- Job: stiffen the thin rear wall of a planting robot's hull, behind a lug that takes the upper link of its rear hitch. There are two lugs and one stiffener behind each.
- Datum: the inside corner where floor and rear wall meet; x forward, z up.
- Rear wall: 2 mm steel, along x = 0. The 6 mm lug stands on its outside from z = 248 to 458.
- Floor: 2 mm steel, along z = 0.
- A 3 mm cross bulkhead stands at x = 228, 150 high. Nothing may pass it, as the power box lies beyond.
- Load: 0.7 kN for each lug, pulling the wall rearward at z = 415; allow double on rough ground.
- Inside a closed, dry hull.
- 80 a year.

The pull acts high on a 2 mm wall, so it has to reach the floor and the bulkhead. I use a 3 mm S235 plate, laser cut and welded along all three.

It is nearly a triangle. It runs up the wall to z = 458, level with the top of the lug, so no part of the lug's root bears on bare sheet. Along the floor it covers the full 228 mm, and it ends in a 30 mm edge that gives a weld on the bulkhead. The top is cut 10 mm wide instead of to a point.

The middle does little work, so a window leaves a rim 32 mm wide with 10 mm corner radii. The sloping rim lies about 200 mm from the corner: 0.7 kN × 415 / 200 = 1.45 kN, which on 32 × 3 mm is 15 MPa. Doubled for rough ground it is 30 MPa, so thicker plate would only add weight.

The part in build123d (millimetres):

```python
"""Link gusset.

Drawn in the robot's coordinates: x runs rearward, z up, and the brief's inside corner lies at x = 1478, z = 342.
"""

from math import radians, sin, tan
from build123d import *

LIGHT = 2
THIN = 3
HULL_X = (52, 1480)
HULL_Z = (340, 620)
FLOOR = HULL_Z[0] + LIGHT
BACK_X = HULL_X[1] - LIGHT
POST_X = 1250
LINK_LUG_Z = (590, 800)
GUSSET_RIM = 32


def outline(corners, chamfers=False):
    """A face through corners (u, v), or (u, v, size) where the corner is rounded or chamfered."""
    points, runs = [Vector(c[0], c[1]) for c in corners], []
    for k, (corner, p) in enumerate(zip(corners, points)):
        back, on = (points[k - 1] - p).normalized(), (points[(k + 1) % len(points)] - p).normalized()
        size, half = corner[2] if len(corner) > 2 else 0, radians(back.get_angle(on)) / 2
        reach = size if chamfers else size / tan(half)
        crown = p + (back + on).normalized() * (size / sin(half) - size) if size and not chamfers else None
        runs.append((p + back * reach, crown, p + on * reach))
    edges = []
    for (a, crown, b), (following, _, _) in zip(runs, runs[1:] + runs[:1]):
        if (b - a).length > 1e-6:
            edges.append(Edge.make_line(a, b) if crown is None else Edge.make_three_point_arc(a, crown, b))
        if (following - b).length > 1e-6:
            edges.append(Edge.make_line(b, following))
    return Face(Wire(edges))


top = LINK_LUG_Z[1]

with BuildPart() as gusset:
    with BuildSketch(Plane.XZ):
        edge = add(outline([(POST_X, FLOOR), (BACK_X, FLOOR), (BACK_X, top), (BACK_X - 10, top), (POST_X, FLOOR + 30)]))
        window = offset(edge, -GUSSET_RIM - 10, kind=Kind.INTERSECTION, mode=Mode.PRIVATE)
        offset(window, 10, mode=Mode.SUBTRACT)
    extrude(amount=THIN / 2, both=True)

result = gusset.part
```
